- Job: joins the column of a robot gripper to the arm's tool flange, centred and in one angular position.
- Arm side (datum: the arm's face and axis): face 200 mm across; recess 100 H7, 8 mm deep; twelve places on a 160 mm circle, 30° apart. One takes a diamond pin with a 12 mm head and an 8 n6 shank; eleven are M12 threads, 19 mm deep.
- Screws: M12 × 30 from below, on 2.5 mm spring lock washers.
- Column side: steel tube, 100 mm outside, 3 mm wall, on the same axis, cut to suit.
- Load: 815 N pull, 120 N m tilt, 25 N m about the axis, reversing at each pick.
- Place: dry hall with cardboard dust.
- Need: 100 a year.

The tube is steel and the joint has to take reversing tilt, so the flange is S235 and welded to it. A laser-cut ring is turned on both sides. Welding pulls it out of true, so its seating face and pilot are turned again afterwards, and the holes are drilled last in a jig, the pin's undersize and then reamed.

At 12 mm thick under a 2.5 mm washer, an M12 × 30 screw reaches 15.5 mm into the arm: more than its diameter, and short of the 19 mm thread. Tilt adds only 4 × 120 / (11 × 0.16) = 270 N to the worst screw.

The pilot is 99.98 mm across and 6 mm high, so it never touches the recess's floor. A seat 2 mm deep and 100.3 mm wide centres the tube for welding, and the 90 mm bore leaves a ledge for its end. The pin's hole is 7.98 mm, a press fit.

The part in CadQuery (millimetres):

```python
"""Top flange. z = 0 is the face that lies on the arm."""

import math
import cadquery as cq

M12_CLEAR = 13.5
LEAD_IN = 0.5
FLANGE_D, FLANGE_T, FLANGE_CHAMFER = 200, 12, 1
FLANGE_PCD, FLANGE_HOLES = 160, 12  # ISO 9409-1-160-11-M12
PILOT_D, PILOT_H, PILOT_PLAY = 100, 6, 0.02  # ISO 9409-1, in a recess of 100 H7
DOWEL_SHANK_D = 8
DOWEL_PRESS = 0.02
TUBE_D = 100
TUBE_SEAT = 2
TUBE_PLAY = 0.3
COLUMN_BORE = 90


def circle_of(d, count, first):
    return [(d / 2 * math.cos(a), d / 2 * math.sin(a)) for a in (math.radians(first + 360 * k / count) for k in range(count))]


FLANGE_CIRCLE = circle_of(FLANGE_PCD, FLANGE_HOLES, 90)
DOWEL_AT, FLANGE_SCREWS = FLANGE_CIRCLE[0], FLANGE_CIRCLE[1:]

pilot, seat, rim, bore, edge = (PILOT_D - PILOT_PLAY) / 2, (TUBE_D + TUBE_PLAY) / 2, FLANGE_D / 2, COLUMN_BORE / 2, FLANGE_CHAMFER
flange = (
    cq.Workplane("XZ")
    .polyline([
        (bore, PILOT_H), (pilot - edge, PILOT_H), (pilot, PILOT_H - edge), (pilot, 0),
        (rim - LEAD_IN, 0), (rim, -LEAD_IN), (rim, edge - FLANGE_T), (rim - edge, -FLANGE_T),
        (seat, -FLANGE_T), (seat, TUBE_SEAT - FLANGE_T), (bore, TUBE_SEAT - FLANGE_T),
    ])
    .close()
    .revolve(360, (0, 0, 0), (0, 1, 0))
    .copyWorkplane(cq.Workplane("XY"))
    .pushPoints(FLANGE_SCREWS)
    .hole(M12_CLEAR)
    .pushPoints([DOWEL_AT])
    .hole(DOWEL_SHANK_D - DOWEL_PRESS)
)

result = flange
```
